The left half of the outer shell of a prosthetic knee hides and protects frame, damper and electronics, and takes part of a kneeling load. Positions are from the knee axis and the leg's middle plane.

- Frame: cheek face 25 mm out; a round boss at the axis, 24 mm across, reaches 28. Its underside is at −208.
- M3 threads in the frame: in the cheek, 16 ahead and 38 below; in the underside, 15 behind and 21.5 out.
- A cap, 18 mm across, hides the cheek's screw. Its 11.6 mm stem carries an O-ring.
- The frame's front is 39 ahead near the axis, and 28 ahead from −26 to −122. There a board 32 wide stands before it. Below −170 the front is 19 ahead, with sharp corners at the cheeks.
- The damper swings to 33 behind the axis at −104.
- The thigh piece, 38 wide, swings back by 120° and, under load, 1.5° past straight. Its nose sweeps a radius of 36.15. On it sits a round adapter, whose foot is 45 across, centred 4 ahead and 30.3 up; at full bend this dips into the shell's back.
- A tilting receiver under the frame needs a 47 mm opening.
- A kneeling pad, 42 × 87, sits in front from +20 to −67, carrying 600 N over both halves.
- A charging socket, 10 mm across, faces back at −88 on the middle plane.
- 1,500 a year, in a pale colour.

At 1,500 a year a mould pays, and colour in the PC-ABS saves painting. The shell parts on the leg's middle plane, so the whole half draws sideways: outer faces follow the form, floors and ribs have 0.6 to 1° of draft, and edges where the tool shuts have 3°.

The wall is 2 mm. It follows a creased section up to 35.5 mm from the middle, fullest at the axis, with a waist below that still clears the damper.

The pad lies in a bed. Four ribs behind it lead a kneeling load to the frame. The upper two, 1.8 mm at the root, meet its front 39 mm ahead. The lower two, 1.2 mm at the root, reach back to 28 and stop 17.5 mm from the middle, so they pass the board by 1.5.

Beside and above the bed the shell is 4 to 5 mm thick, so sink marks can show in the unpainted face. To lessen them, the mould is gated in the thick edge above the pad, which is then packed longest. The gate is on the parting, where the other half hides its mark. The lower ribs stand on the 2 mm wall, where a root of 1.8 mm would add sink marks of its own. At 1.2 mm, with 75 N each, they bear 11 MPa on the frame.

A boss reaches in to the cheek for the side screw, and its mouth takes a cap. The floor has a drilled 3.4 mm screw hole and half of the 47 mm opening. Half of a 46 mm slot for the thigh piece and its adapter, and half of the charging socket's seat, are moulded in.

In two places the neighbours set the shell's shape:

- The shell's top is at 28.7, with a 2 mm wall, and the slot's front edge is 26 ahead at its sides and 27.2 on the parting. With the top 1.5 mm higher and the edge 3 mm further back, the adapter would dig 0.6 mm into the edge at 1.5° past straight, and the thigh piece's nose would pass it with only 0.1 mm to spare. As it is, 0.9 mm stays free under the adapter at 1.5° past straight, and 1 mm round the nose.
- At the foot, the frame's sharp front corner would dig 0.2 mm into the inside of a plain front crease. So the inside is relieved there by 0.7 mm, from the floor up to about −189, where the crease clears the corner by itself. That leaves 0.5 mm round the corner, and 1.9 mm of wall.

The halves meet on the parting, so the right half's designer is asked for the same top, slot, lower ribs and relief, in mirror image.

The part in build123d (millimetres):

```python
"""Housing B left."""

import functools
import math
from typing import NamedTuple
from build123d import *

class Drilled(NamedTuple):
    """A hole, to the depth of its full diameter. kind: drill, flat (flat bottom), ball (round bottom), ream, bore, tap or lead (a lead-in alone)."""
    at: tuple
    way: tuple
    d: float
    depth: float
    kind: str = "drill"
    thread: float = 0
    pitch: float = 0
    sink: float = 0


class Round(NamedTuple):
    """A turned form along z. Outlines are (diameter, z), or (diameter, z, radius) at the end of an arc.
    Grooves are (diameter, from, to); threads are (diameter, pitch, from, to), starting at the free end."""
    outside: list
    inside: list = []
    grooves: list = []
    inner_grooves: list = []
    threads: list = []
    inner_threads: list = []


def sin(degrees):
    return math.sin(math.radians(degrees))


def cos(degrees):
    return math.cos(math.radians(degrees))


def tan(degrees):
    return math.tan(math.radians(degrees))


def rect(a0, a1, b0, b1, radius=0):
    return [(a0, b0, radius), (a1, b0, radius), (a1, b1, radius), (a0, b1, radius)]


UP = (0, 0, 1)
DOWN = (0, 0, -1)
BACK = (1, 0, 0)
RIGHT = (0, 1, 0)
SIDES, OVAL_TURNS = (-1, 1), range(0, 360, 18)
COARSE = {2: 0.4, 2.5: 0.45, 3: 0.5, 4: 0.7, 5: 0.8, 6: 1, 8: 1.25}
LEAD_IN = 0.5
DRAFT, RIB_DRAFT, SHUT_OFF = 1, 0.6, 3
HOUSING_WALL, CREASE_RADIUS, SIDE_BULGE = 2, 3, 1.2
HOUSING_ROWS_B = [(-210.5, -25, -22, 28.5, 22, 25), (-205, -26, -22, 28.7, 27, 31), (-199, -27, -22, 28.8, 32, 37), (-188, -28, -23, 29, 34, 40), (-152, -33, -26, 30, 32, 39),
                  (-126, -38, -30, 31, 31, 37), (-100, -41, -32, 31.5, 30, 37), (-77, -44, -33, 32, 26, 33), (-55, -46, -35, 33, 19, 23), (-39, -48, -37, 34.5, 16, 19),
                  (-24, -51, -40, 35.5, 22, 24), (-12, -52, -42, 35.5, 27, 29), (0, -53, -43, 35.5, 29, 31), (11, -51, -42, 35.5, 27, 29), (20, -46, -38, 35, 22, 24),
                  (26, -39, -33, 33.5, 15, 17), (30.3, -29, -25, 31, 5, 7)]
HOUSING_TOP_B = 28.7  # clears the adapter at 1.5 degrees past straight
CORNER_ROOM, CORNER_ROOM_TOP = [(-19.8, 0), (-19.5, -25.5, 0.5), (0, -25.5), (0, 0)], -185  # plan and top of the room for the frame's sharp front corner; it runs out into the crease below its top
HEAD_SLOT = (-26, 23, -52)  # front end, half width and lower end of the opening for head and adapter
PAD_WIDTH = 42
PAD_TOP = 20
PAD_BOTTOM = -67
PAD_CORNER = 10
PAD_BED = [(-36, 32), (-47, 10, 50), (-47, -14, 120), (-40, -50, 150), (-38.5, -80)]
PAD_RIBS = [(0, -39, 0, 1.8), (-8, -39, 0, 1.8), (-50, -28, 17.5, 1.2), (-61, -28, 17.5, 1.2)]  # height, back edge, inner end and thickness at the root
CAP_PLACE, CAP_D = (-16, -38), 18
CAP_SEAT = 33.4
CAP_STEM = 12
CAP_LEAD_IN = 1.4
RING_LEAD_ANGLE = 18
THUMB_DIP, DIP_DEPTH = [(-6, -6), (17, -19, 3), (8, 3)], 0.8  # beside the cap, from its centre
FACET_EDGE, FACET_ANGLE = [(31, 29.8, -126), (20, 27.8, -210)], 14  # behind this edge the sides of housing B turn inward
FRONT_SEAM, SEAM_WIDTH, SEAM_DEPTH = -195, 0.8, 0.5
HOUSING_BOSS_FLOOR = 2
HOUSING_BOSS_WALL = 1.6
CHARGE_D = 10
CHARGE_LENGTH = 5
CHARGE_PLACE_B = (36, 0, -88)
LIGHT_PLACE = (-6, -3)
LIGHT_D = 2
OUTER_B = 25
BOTTOM_B = -208
FLOOR_SCREW_X, FLOOR_SCREW_INSET, FLOOR_HOLE = 15, 3.5, 47  # the housing's floor and its screws leave the receiver under it its whole tilt
TO_LEFT = Rot(90, 0, 0) * Rot(0, 0, 180)


def corners(points, close):
    """Lines through points; a third number rounds that corner."""
    spots, edges, count = [Vector(p[0], p[1]) for p in points], [], len(points)
    ends = []
    for k, point in enumerate(points):
        here = spots[k]
        if len(point) < 3 or not point[2]:
            ends.append((here, here))
            continue
        before, after = (spots[k - 1] - here).normalized(), (spots[(k + 1) % count] - here).normalized()
        half = math.acos(before.dot(after)) / 2
        run = point[2] / math.tan(half)
        ends.append((here + before * run, here + after * run))
        edges.append(Edge.make_three_point_arc(ends[-1][0], here + (before + after).normalized() * (point[2] / math.sin(half) - point[2]), ends[-1][1]))
    for (_, a), (b, _) in zip(ends, ends[1:] + ends[:1] if close else ends[1:]):
        if (b - a).length > 1e-6:
            edges.append(Edge.make_line(a, b))
    return Wire.combine(edges)[0]


def outline(points, plane=Plane.XY):
    with BuildSketch(plane) as sketch:
        add(Face(corners(points, True)))
    return sketch.sketch


def across(points, y0, y1, mode=Mode.ADD):
    """A side outline (x, z), extruded from y0 to y1."""
    extrude(outline(points, Plane.XZ.offset(-y0)), y1 - y0, dir=RIGHT, mode=mode)


def along(points, x0, x1, mode=Mode.ADD):
    """A front outline (y, z), extruded from x0 to x1."""
    extrude(outline(points, Plane.YZ.offset(x0)), x1 - x0, dir=BACK, mode=mode)


def upright(points, z0, z1, mode=Mode.ADD):
    """A plan outline (x, y), extruded from z0 to z1."""
    extrude(outline(points, Plane.XY.offset(z0)), z1 - z0, dir=UP, mode=mode)


def closed(line, to):
    """An open outline, closed at the height to."""
    return [*line, (line[-1][0], to), (line[0][0], to)]


def rod(at, way, d, length, mode=Mode.ADD):
    add(Solid.make_cylinder(d / 2, length, Plane(at, z_dir=way)), mode=mode)


def drill(holes):
    """Cuts holes; threads are plain, at their major diameter."""
    tools = []
    for hole in holes:
        r = hole.d / 2
        core = r - (hole.pitch or COARSE[hole.d]) / 2 if hole.kind == "tap" else r
        wall = [(hole.sink / 2, 0), (r, hole.sink / 2 - r)] if hole.sink else [(r + LEAD_IN * (hole.kind == "lead"), 0)]
        if hole.kind == "tap" and hole.thread < hole.depth:
            wall += [(r, hole.thread), (core, hole.thread)]
            r = core
        point = 0.6 * r if hole.kind in ("drill", "ream") or hole.kind == "tap" and hole.d < 10 else 0
        section = Face(Wire.make_polygon([(a, 0, b) for a, b in [(0, 0), *wall, (r, hole.depth), (0, hole.depth + point)]]))
        tools.append(Solid.revolve(section, 360, Axis.Z).moved(Plane(hole.at, z_dir=hole.way).location))
        if hole.kind == "ball":
            tools.append(Solid.make_sphere(r, Plane(hole.at, z_dir=hole.way).offset(hole.depth), 0, 90))
    for tool in tools:
        add(tool, mode=Mode.SUBTRACT)


def half_section(line):
    with BuildSketch(Plane.XZ) as sketch:
        with BuildLine():
            for a, b in zip([(0, line[0][1]), *line], [*line, (0, line[-1][1])]):
                if len(b) > 2:
                    RadiusArc((a[0] / 2, a[1]), (b[0] / 2, b[1]), -b[2])
                elif a[:2] != b:
                    Line((a[0] / 2, a[1]), (b[0] / 2, b[1]))
            Line((0, line[-1][1]), (0, line[0][1]))
        make_face()
    return sketch.sketch


def turn(form):
    """Revolves a turned form, and cuts its bore and grooves."""
    revolve(half_section(form.outside), Axis.Z)
    if form.inside:
        revolve(half_section(form.inside), Axis.Z, mode=Mode.SUBTRACT)
    for d, z0, z1 in form.grooves:
        revolve(outline(rect(d / 2, d / 2 + 20, z0, z1), Plane.XZ), Axis.Z, mode=Mode.SUBTRACT)
    for d, z0, z1 in form.inner_grooves:
        rod((0, 0, z0), UP, d, z1 - z0, Mode.SUBTRACT)


def even(rows, count):
    """Rows at even steps, on curves that pass through the given ones and never overshoot them."""
    steps = [math.hypot(b[0] - a[0], max(abs(v - u) for u, v in zip(a[1:], b[1:]))) for a, b in zip(rows, rows[1:])]
    rates = [[(v - u) / h for u, v in zip(a, b)] for a, b, h in zip(rows, rows[1:], steps)]
    slopes = [rates[0], *([2 * p * q / (p + q) if p * q > 0 else 0 for p, q in zip(a, b)] for a, b in zip(rates, rates[1:])), rates[-1]]
    out = []
    for i in range(count):
        s, k = i * sum(steps) / (count - 1), 0
        while k < len(steps) - 1 and s > steps[k]:
            s, k = s - steps[k], k + 1
        t, h = s / steps[k], steps[k]
        out.append([(1 + 2 * t) * (1 - t) ** 2 * a + t * (1 - t) ** 2 * h * p + t * t * (3 - 2 * t) * b + t * t * (t - 1) * h * q
                    for a, b, p, q in zip(rows[k], rows[k + 1], slopes[k], slopes[k + 1])])
    return out


def on_oval(t, s, a0, a1, b0, b1, n):
    reach = (abs(cos(t)) ** n + abs(sin(t)) ** n) ** (-1 / n)
    return Vector((a0 + a1) / 2 + (a1 - a0) / 2 * reach * cos(t), (b0 + b1) / 2 + (b1 - b0) / 2 * reach * sin(t), s)


def loop(points):
    return Wire([Edge.make_spline(points, periodic=True, parameters=list(range(len(points) + 1)))])


def oval(*row):
    """A section between an ellipse (n = 2) and a rounded rectangle."""
    return loop([on_oval(t, *row) for t in OVAL_TURNS])


def creased(z, front, fore, half, aft, back):
    """A housing's section: four bowed faces that meet in rounded creases."""
    y, r, k = half - SIDE_BULGE, CREASE_RADIUS, 0.45 * CREASE_RADIUS
    nose, tail = fore - (fore - front) * 2 * r / y, aft + (back - aft) * 2 * r / y
    ring = [(nose, r - y), (front, 0), (nose, y - r), (fore + k / 2, y - k / 1.5), (fore + r, y), ((fore + aft) / 2, half), (aft - r, y), (aft - k / 2, y - k / 1.5), (tail, y - r), (back, 0)]
    ring += [(x, -w) for x, w in ring[8:2:-1]]
    spots = [Vector(x, w, z) for x, w in ring + ring[:1]]
    return Wire([Edge.make_three_point_arc(*spots[i:i + 3]) for i in range(0, 16, 2)])


def flowing(rows, wall=0, start=None, end=None, shape=oval, plane=Plane.XY, count=24):
    """A smooth solid through rows. With a wall: the room inside it (negative: a layer over it), from start to end."""
    if wall:
        fine, inward = even(rows, 200), (1, -1, 1, -1, 0) if shape is oval else (1, 1, -1, -1, -1)
        slope = lambda a, b, i: min(abs(b[i] - a[i]) / (b[0] - a[0]), 2.2)
        rows = [(r[0], *(r[i] + way * wall * math.hypot(1, slope(a, b, i)) for i, way in enumerate(inward, 1))) for a, r, b in zip(fine[:1] + fine, fine, fine[1:] + fine[-1:])]
        rows = [(start, *next(r for r in rows if r[0] >= start)[1:]), *[r for r in rows if start + 1 < r[0] < end - 1][3:-3:4], (end, *[r for r in rows if r[0] <= end][-1][1:])]
    return Solid.make_loft([shape(*row).moved(plane.location) for row in even(rows, count)])


class Moulded(NamedTuple):
    """A moulding: the full form that the cavity gives it."""
    form: Part
    room: Part

    def hollowed(self, holes=()):
        with BuildPart() as part:
            add(self.form)
            add(self.room, mode=Mode.SUBTRACT)
            drill(holes)
        return part.part


def ridge(level, rise, to):
    """An outline across the parting, from a level that runs away to each side at this angle, closed at to."""
    return closed([(-60, level + 60 * tan(rise)), (0, level), (60, level + 60 * tan(rise))], to)


def cut_floor(z, y):
    """Takes away what lies under a drafted floor that passes through this height, so far from the parting."""
    along(ridge(z - y * tan(RIB_DRAFT), RIB_DRAFT, z - 10), -70, 70, Mode.SUBTRACT)


def at_screw(outside, mode=Mode.SUBTRACT):
    """A round feature about the left housing screw."""
    add(turned(Round(outside)).moved(Pos(CAP_PLACE[0], 0, CAP_PLACE[1]) * TO_LEFT), mode=mode)


def housing_ports(base, charge):
    """The floor's hole and the seat of the charging socket, half of each in either shell."""
    rod((0, 0, base + 0.5), DOWN, FLOOR_HOLE, 30)
    rod(Vector(charge) - (CHARGE_LENGTH + 1, 0, 0), BACK, CHARGE_D + 0.1, 50)


def floor_hole(side, cheek, base):
    return Drilled((FLOOR_SCREW_X, side * (cheek - FLOOR_SCREW_INSET), base - HOUSING_WALL - 0.1), UP, 3.4, HOUSING_WALL + 0.5)


def left_half():
    split(bisect_by=Plane.XZ, keep=Keep.TOP)


def right_hand(left, holes=()):
    return Moulded(drilled(left.form.mirror(Plane.XZ), holes), left.room.mirror(Plane.XZ))


def cut_facets(inset):
    for side in SIDES:
        top, foot = (Vector(x, side * y, z) for x, y, z in FACET_EDGE)
        out = (foot - top).cross(Vector(cos(FACET_ANGLE), -side * sin(FACET_ANGLE), 0)) * -side
        split(bisect_by=Plane(top, z_dir=out).offset(-inset), keep=Keep.BOTTOM)


def housing_marks():
    """The dips beside the caps and the seam across the front."""
    _, front, fore, half, aft, back = min(even(HOUSING_ROWS_B, 400), key=lambda row: abs(row[0] - FRONT_SEAM))
    with BuildPart() as dips:
        across([(CAP_PLACE[0] + x, CAP_PLACE[1] + z, *r) for x, z, *r in THUMB_DIP], -40, 40)
        add(flowing(HOUSING_ROWS_B, DIP_DEPTH, CAP_PLACE[1] - 30, CAP_PLACE[1] + 15, creased), mode=Mode.SUBTRACT)
        rod((CAP_PLACE[0], -40, CAP_PLACE[1]), RIGHT, CAP_D - 2, 80, Mode.SUBTRACT)
    with BuildPart() as seam:
        upright(rect(front - 5, fore + 1, -half, half), FRONT_SEAM, FRONT_SEAM + SEAM_WIDTH)
        extrude(Face(creased(FRONT_SEAM, front + SEAM_DEPTH, fore + SEAM_DEPTH, half + 1, aft, back)), SEAM_WIDTH, dir=UP, mode=Mode.SUBTRACT)
    return [*dips.part.solids(), seam.part]


def before_bed(shift, lean):
    """All that lies in front of the pad's bed, or of a face so far behind it. It leans back by this angle to each side."""
    (x0, top), (x1, bottom) = PAD_BED[0], PAD_BED[-1]
    face = outline([(x + shift, *rest) for x, *rest in [(-90, top + 20), (x0, top + 20), *PAD_BED, (x1, bottom - 20), (-90, bottom - 20)]], Plane.XZ).face()
    with BuildPart() as part:
        add([Solid.extrude(face, (45 * tan(lean), side * 45, 0)) for side in SIDES])
    return part.part


def pad_blank(play):
    half, top, bottom = PAD_WIDTH / 2 + play, PAD_TOP + play, PAD_BOTTOM - play
    fall, corner = half * tan(SHUT_OFF), PAD_CORNER + play
    with BuildPart() as part:
        along([(0, top), (-half, top - fall, corner), (-half, bottom + fall, corner), (0, bottom), (half, bottom + fall, corner), (half, top - fall, corner)], -80, -30)
        add(before_bed(0, -RIB_DRAFT), mode=Mode.INTERSECT)
    return part.part


@functools.cache
def housing_b(side):
    if side > 0:
        return right_hand(housing_b(-1), [Drilled((LIGHT_PLACE[0], OUTER_B, LIGHT_PLACE[1]), RIGHT, LIGHT_D + 0.1, 15)])
    front, half, low = HEAD_SLOT
    boss, floor, wall, out = CAP_STEM + 2 * HOUSING_BOSS_WALL, OUTER_B + HOUSING_BOSS_FLOOR, CAP_SEAT - HOUSING_WALL, CAP_SEAT + 5
    with BuildPart() as slot:
        along([(0, low), (half, low + half * tan(SHUT_OFF), 8), (half, 70), (-half, 70), (-half, low + half * tan(SHUT_OFF), 8)], front - 5, 80)
        upright([point[::-1] for point in ridge(front - half * tan(SHUT_OFF), SHUT_OFF, 80)], low, 70, Mode.INTERSECT)
    with BuildPart() as backing:
        add(before_bed(HOUSING_WALL - 0.2, RIB_DRAFT))
        along(ridge(PAD_BOTTOM - HOUSING_WALL, -DRAFT, -120), -100, 0, Mode.SUBTRACT)
    with BuildPart() as room:
        add(flowing(HOUSING_ROWS_B, HOUSING_WALL, BOTTOM_B - 0.5, HOUSING_TOP_B - HOUSING_WALL + 0.1, creased, count=32))
        upright(CORNER_ROOM, BOTTOM_B - 1, CORNER_ROOM_TOP)
        cut_facets(HOUSING_WALL)
        cut_floor(BOTTOM_B, OUTER_B - FLOOR_SCREW_INSET)
        along(ridge(HOUSING_TOP_B - HOUSING_WALL, -DRAFT, 40), -70, 70, Mode.SUBTRACT)
        add(backing.part, mode=Mode.SUBTRACT)
        for z, back, end, root in PAD_RIBS:
            extrude(outline(rect(-60, back, z - root / 2, z + root / 2), Plane.XZ.offset(CAP_SEAT + 1)), end - CAP_SEAT - 1.1, taper=RIB_DRAFT, mode=Mode.SUBTRACT)
        at_screw([(boss, OUTER_B), (boss + 0.4, wall), (CAP_D + 3, wall), (CAP_D + 9, out)])
        add([slot.part, pad_blank(0.2)])
        housing_ports(BOTTOM_B, CHARGE_PLACE_B)
        left_half()
    with BuildPart() as form:
        add(flowing(HOUSING_ROWS_B, shape=creased, count=32))
        cut_facets(0)
        cut_floor(BOTTOM_B - HOUSING_WALL, OUTER_B - FLOOR_SCREW_INSET)
        along(ridge(HOUSING_TOP_B, -DRAFT, 40), -70, 70, Mode.SUBTRACT)
        at_screw([(3.4, OUTER_B - 1), (3.4, floor), (CAP_STEM, floor), (CAP_STEM, CAP_SEAT - CAP_LEAD_IN), (CAP_STEM + 2 * CAP_LEAD_IN * tan(RING_LEAD_ANGLE), CAP_SEAT), (CAP_D + 0.4, CAP_SEAT), (CAP_D + 0.6, out)])
        add(housing_marks(), mode=Mode.SUBTRACT)
        left_half()
    return Moulded(form.part, room.part)


def turned(form, holes=()):
    with BuildPart() as part:
        turn(form)
        drill(holes)
    return part.part


def drilled(blank, holes):
    with BuildPart() as part:
        add(blank)
        drill(holes)
    return part.part


result = housing_b(-1).hollowed([floor_hole(-1, OUTER_B, BOTTOM_B)])
```
